A stamping die's 25 mm die plate rests on this backing, with inserts loaded to 16.5 kN and often removed; 20 a year, within 160×310 mm. From its underside's centre (x across, y along feed) it passes M8 screws at (±66,±134), (−66,82), (66,68), (−66,11), (66,−64), 8 mm dowels at (±66,±120), 16 mm pins at (±58,±100), 8 mm lifter heads, 9 high and sinking 4, at x=34 (y=−140/−120/−100/−80/−60/−41/−23), x=−34 (y=−140/−120/−100/−80/−63/−47/−32), x=5 (y=−82…55.5 every 12.5, 80.5, 105.5), and 3×20 bars with 1.5 mm heels on their −y side at (−10,−90), (−11,86.75). M5×12 screws from below enter inserts and chute at (13.5,−132), (13,−107), (−18,−50), (19.5,0.5), (−28.5,22), (19.5,41.5), (30,79), (−29,87), (11.5,124), (−14,128); slugs fall at 2ø@(5/22,−132), 6×4@(−3,−132), 3×8@(−0.5,−107), 3×8@(−13.5/−24.5,−19.5), 3×8@(13/19.5/26,−13.25), 20×3@(−14.5,−69.5), 13×3@(19.5,11.75), 9×13@(−28.5,36.75), 15×18@(19.5,59), 7×14@(30,93.5), terminals at 44-wide@(−4,y>142); G1/8 air enters at x<0,y=68, blowing down at (5,68).

The lifters fix the least thickness: a 9 mm head that sinks 4 mm needs 13 mm. I make the plate 15 mm, so the heads never strike the shoe in normal work. It is O1, milled and drilled soft, then hardened and ground, so that repeated insert changes do not dent the seat.

Nothing in the stack is located here, so every opening through the plate is a clearance. Slug windows are 0.8 mm larger a side than the slugs, with 1.5 mm corners for a small cutter. The M5 heads sink 9 mm, leaving 6 mm of plate under them and 6 mm of screw in the insert.

The air duct is a 5 mm bore at mid-thickness, drilled 85 mm in from the edge; a 3 mm hole turns the air down. The G1/8 port leaves (15 − 9.73) / 2 = 2.6 mm of steel above and below it, so the fitting must not be overtightened.

CAD program (CadQuery, mm):

```python
"""Die backing."""

import cadquery as cq

PLATE_W, PLATE_L, PLATE_EDGE = 155, 300, 0.5
DIE_BACK_T = 15
STRIP_T, PITCH, FIRST_STATION = 0.6, 12.5, -132  # brass, 64 wide
MILL_R = 1.5
SLUG_GAP = 0.8  # a side, between a slug and its window


def mirrored(x, y):
    return [(sx * x, sy * y) for sx in (-1, 1) for sy in (-1, 1)]


def station(k):
    return FIRST_STATION + k * PITCH


PINS = mirrored(58, 100)
CUT = STRIP_T + 0.9
CUTTING = {
    "root": (6, 4, CUT, [(-3, 0)]),
    "notch": (3, 8, CUT, [(-0.5, 2), (-13.5, 9), (-24.5, 9), (13, 9.5), (19.5, 9.5), (26, 9.5)]),
    "trim": (20, 3, CUT, [(-14.5, 5)]),
    "slit": (13, 3, CUT, [(19.5, 11.5)]),
    "edge": (9, 13, CUT, [(-28.5, 13.5)]),  # takes off the left rail
    "parting": (15, 11, CUT, [(19.5, 15)]),  # cuts both necks of the flat terminal
    "chop": (7, 3, CUT, [(30, 17.6)]),  # its near edge chops the right rail
}
OPEN_BEYOND = {"parting": 7, "chop": 11}  # their die openings run on along the feed
CORNER = 0.5
HEEL_OUT = 1.5
CARRIER_X = 5
PIERCES = [(CARRIER_X, station(0)), (22, station(0))]


def boxes_of(punches, beyond={}):
    """Each punch, or its die opening, as a box: x, y, width, length."""
    return [(x, station(k) + beyond.get(kind, 0) / 2, w, l + beyond.get(kind, 0)) for kind, (w, l, _, places) in punches.items() for x, k in places]


SLUGS = boxes_of(CUTTING, OPEN_BEYOND)
EXIT_X, EXIT_W = -4, 44
INSERT_SCREWS = [(13.5, -132), (13, -107), (-18, -50), (19.5, 0.5), (-28.5, 22), (19.5, 41.5), (30, 79), (-29, 87), (11.5, 124)]
INSERT_SINK = 9
CHUTE_NOTCH = (EXIT_X, 148, EXIT_W, 12)
CHUTE_AT = (-14, 132)
CHUTE_SCREW_Y = -4
CHUTE_SCREW = (CHUTE_AT[0], CHUTE_AT[1] + CHUTE_SCREW_Y)
GUIDE_LIFTERS = [(34, y) for y in (-140, -120, -100, -80, -60, -41, -23)] + [(-34, y) for y in (-140, -120, -100, -80, -63, -47, -32)]
PILOT_LIFTERS = [(CARRIER_X, station(k)) for k in (*range(4, 16), 17, 19)]
BAR_W, BAR_L, BAR_LIFTERS = 3, 20, [(-10, -90), (-11, station(17.5))]  # the second lifts the terminals out of the bend die
LIFTERS = [*GUIDE_LIFTERS, *PILOT_LIFTERS, *BAR_LIFTERS]
LIFTER_ROOM_D = 8.5
AIR_Y = 68
AIR_D = 5
AIR_THREAD = 9.73
AIR_CORE = 8.8
AIR_TAP = 9
JET, JET_D = (5, AIR_Y), 3
AIR_DEPTH = PLATE_W / 2 + JET[0] + AIR_D / 2
BOLT_ROOM_D = 17
SCREW = {5: (5.5, 8.5, 10, 4), 8: (9, 13, 14, 6)}
RUN_OUT = 4  # the tap drill goes on past the thread
BIG = 8
SMALL = 5
DOWEL_ROOM_D = 8.5
DIE_SCREWS = [*mirrored(66, 134), (-66, 82), (66, 68), (-66, 11), (66, -64)]
DIE_DOWELS = mirrored(66, 120)


def slab(width, length, thick, edge):
    return (
        cq.Workplane("XY")
        .box(width, length, thick, centered=(True, True, False))
        .edges("|Z")
        .fillet(2 * edge)
        .faces("|Z")
        .edges()
        .chamfer(edge)
    )


def holes(body, places, d, depth):
    return body.cut(cq.Workplane("XY").pushPoints(places).circle(d / 2).extrude(depth))


def windows(body, boxes, gap, depth, radius=CORNER):
    for x, y, w, l in boxes:
        window = (
            cq.Workplane("XY", origin=(x, y, 0))
            .rect(w + 2 * gap, l + 2 * gap)
            .extrude(depth)
            .edges("|Z")
            .fillet(radius + gap)
        )
        body = body.cut(window)
    return body


def screw_holes(body, places, m, thick, sink):
    body = holes(body, places, SCREW[m][0], thick)
    return holes(body, places, SCREW[m][2], sink)


plate = slab(PLATE_W, PLATE_L, DIE_BACK_T, PLATE_EDGE)
plate = holes(plate, PINS, BOLT_ROOM_D, DIE_BACK_T)
plate = holes(plate, DIE_SCREWS, SCREW[BIG][0], DIE_BACK_T)
plate = holes(plate, DIE_DOWELS, DOWEL_ROOM_D, DIE_BACK_T)
plate = holes(plate, LIFTERS, LIFTER_ROOM_D, DIE_BACK_T)
plate = holes(plate, PIERCES, SMALL, DIE_BACK_T)
plate = holes(plate, [JET], JET_D, DIE_BACK_T / 2)
plate = screw_holes(plate, [CHUTE_SCREW, *INSERT_SCREWS], SMALL, DIE_BACK_T, INSERT_SINK)
plate = windows(plate, SLUGS, SLUG_GAP, DIE_BACK_T, radius=MILL_R - SLUG_GAP)
plate = windows(plate, [(*p, BAR_W, BAR_L) for p in BAR_LIFTERS], HEEL_OUT + CORNER, DIE_BACK_T)
plate = windows(plate, [CHUTE_NOTCH], 0, DIE_BACK_T, radius=MILL_R)

air_side = cq.Workplane("YZ", origin=(-PLATE_W / 2, AIR_Y, DIE_BACK_T / 2))
for d, depth in [(AIR_D, AIR_DEPTH), (AIR_CORE, AIR_TAP + RUN_OUT), (AIR_THREAD, AIR_TAP)]:
    plate = plate.cut(air_side.circle(d / 2).extrude(depth))

result = plate
```
